In a starter drive, a fork pushes this piece forward with up to 150 N, and it passes the push to a coil spring. It slides up to 13 mm on a 20 mm hardened sleeve and may turn on it. Its rear face, the datum, rests on a ring against which the fork's shoes pull. The two shoes therefore lie from 0 to 8 mm ahead of the datum; they are 30 mm apart, with R1 edges, and need about 0.5 mm of play. The spring is 25 mm across outside and 20.6 inside, and presses rearward with 46 to 111 N. Expect dust, oil mist and rubbing by the shoes. Plan for 100,000 a year.

The fork must push at the front while the spring bears at the rear, so a flanged cup with the spring inside it saves length. It is drawn from 1 mm DC01, which suits the volume, then given a thin hard case against the rubbing shoes, and blackened.

The cup is 29 mm across: 0.5 mm inside the shoes on each side, and 1 mm clear of the spring within. The flange's rear face stands 8.5 mm ahead of the datum, which gives the shoes their 0.5 mm of play. At 35.5 mm across, the flange reaches 2.75 mm past the shoes' inner edges.

The 20.25 mm bore slides freely on the sleeve. Bends have R1.2 inside and R2.2 outside, which keeps the wall even and the drawing easy.

The model, in CadQuery:

```python
"""Front cup."""

import cadquery as cq

SLEEVE_D = 20
CUP_D, CUP_H, CUP_T, CUP_R, FLANGE_D = 29, 9.5, 1, 1.2, 35.5
COLLAR_HOLE = SLEEVE_D + 0.25

outside, inside, flange = CUP_D / 2, CUP_D / 2 - CUP_T, FLANGE_D / 2
outer_r = CUP_R + CUP_T

cup = (
    cq.Workplane("XZ")
    .moveTo(COLLAR_HOLE / 2, 0)
    .lineTo(outside - outer_r, 0)
    .tangentArcPoint((outside, outer_r), relative=False)
    .lineTo(outside, CUP_H - CUP_T - CUP_R)
    .tangentArcPoint((outside + CUP_R, CUP_H - CUP_T), relative=False)
    .lineTo(flange, CUP_H - CUP_T)
    .lineTo(flange, CUP_H)
    .lineTo(inside + outer_r, CUP_H)
    .tangentArcPoint((inside, CUP_H - outer_r), relative=False)
    .lineTo(inside, CUP_T + CUP_R)
    .tangentArcPoint((inside - CUP_R, CUP_T), relative=False)
    .lineTo(COLLAR_HOLE / 2, CUP_T)
    .close()
    .revolve(360, (0, 0), (0, 1))
)

result = cup
```
